An angle encoder's ring has to run true within 2 microns on a work head's spindle. Your part carries it. Distances are mm behind the tail bearing's inner ring, which is 98 across its shoulder.

The spindle is 90 in diameter. A locknut, 112 outside and 12 thick, clamps your part against the bearing at 23. A lip seal for a 100 shaft stands still from 3 to 15 and rubs on your part at up to 250 rpm, with grease on one side. The read head's bracket stands still outside a 151 diameter.

The ring is 150 outside, 130 inside and 10 thick. Its front face ends up at 23. The first 7 mm of its bore is a cone at 15 degrees to the axis, wider at the front, and nine M3 screws on a 140 circle pull it forward. It needs 1 mm left to draw. Quantity: 300 a year.

One piece does three jobs: it passes the locknut's force to the bearing, gives the seal a track and centres the ring. Stainless 420 can be hardened and won't rust under the lip. It is turned and tapped, the track is induction hardened, and then the bore is ground. The flange stands between track and cone, so a chuck would cover one of them; both are ground in one holding on a mandrel in the bore, so all three share one axis.

The bore is 90.03 mm. The front end narrows to 97.5 mm to touch only the bearing's inner ring, then rises by a gentle slope to the 100 mm track, which also leads the hub into the seal.

A 148 mm flange, 5 mm thick, takes the nine M3 threads. Its face lies at 22 mm, 1 mm short of the ring, so the screws act on the cone and can steer the ring true. The cone reaches 4 mm into the ring, and a 118 mm counterbore inside it clears the locknut.

The model, in OpenSCAD:

```openscad
// Encoder hub.

$fn = 96;
eps = 0.01;

M3 = 3;
slip = 0.03;

tail_d = 90;
rear_w = 13;
rear_split_d = 98;
rear_seal_d = 100;
scale_d = 150;
scale_bore = 130;
scale_pcd = 140;
scale_angles = [for (k = [0:8]) k * 360 / 9];
scale_cone = 15;  // the taper of its bore
scale_cone_l = 7;
y_rotor = 124;
rotor_web_t = 12;
spacer_l = 11;
y_rear_bearing = y_rotor + rotor_web_t + spacer_l;
y_encoder_hub = y_rear_bearing + rear_w;
y_scale = 183;
hub_bore = tail_d + slip;
abutment_d = rear_split_d - 0.5;  // touches the inner ring only
locknut_d = 112;
hub_flange_t = 5;
hub_cone_l = 4;
scale_draw = 1;
z_scale = y_scale - y_encoder_hub;
z_hub_face = z_scale - scale_draw;

// The diameter of the ring's seat, z behind the ring's front face.
function cone_d(z) = scale_bore + 2 * (scale_cone_l - z) * tan(scale_cone);

// Corners of the half section: [diameter, z, chamfer]
encoder_hub_outside = [
    [abutment_d, 0, 0.3],
    [abutment_d, 1, 0],
    [rear_seal_d, 4, 0],
    [rear_seal_d, z_hub_face - hub_flange_t, 0],
    [scale_d - 2, z_hub_face - hub_flange_t, 0.5],
    [scale_d - 2, z_hub_face, 0.5],
    [cone_d(-scale_draw), z_hub_face, 0],
    [cone_d(hub_cone_l), z_scale + hub_cone_l, 0.5]
];
// From the rear back to the front
encoder_hub_inside = [
    [locknut_d + 6, z_scale + hub_cone_l, 0.5],
    [locknut_d + 6, z_scale, 0],
    [hub_bore, z_scale, 0.5],
    [hub_bore, 0, 0.5]
];

// The point at distance c from p on the way to q.
function toward(p, q, c) = p + c * (q - p) / norm(q - p);

// The corners (radius, z) of a turned piece's half section, with its chamfers cut.
function chamfered(ring) =
    let (n = len(ring), p = [for (v = ring) [v[0] / 2, v[1]]])
    [for (i = [0:n - 1])
        let (c = ring[i][2])
        each c > 0
            ? [toward(p[i], p[(i + n - 1) % n], c), toward(p[i], p[(i + 1) % n], c)]
            : [p[i]]];

module encoder_hub_taps() {
    for (a = scale_angles)
        rotate([0, 0, a])
            translate([scale_pcd / 2, 0, z_hub_face - hub_flange_t - eps])
                cylinder(d = M3, h = hub_flange_t + 2 * eps);
}

difference() {
    rotate_extrude($fn = 360)
        polygon(chamfered(concat(encoder_hub_outside, encoder_hub_inside)));
    encoder_hub_taps();
}
```
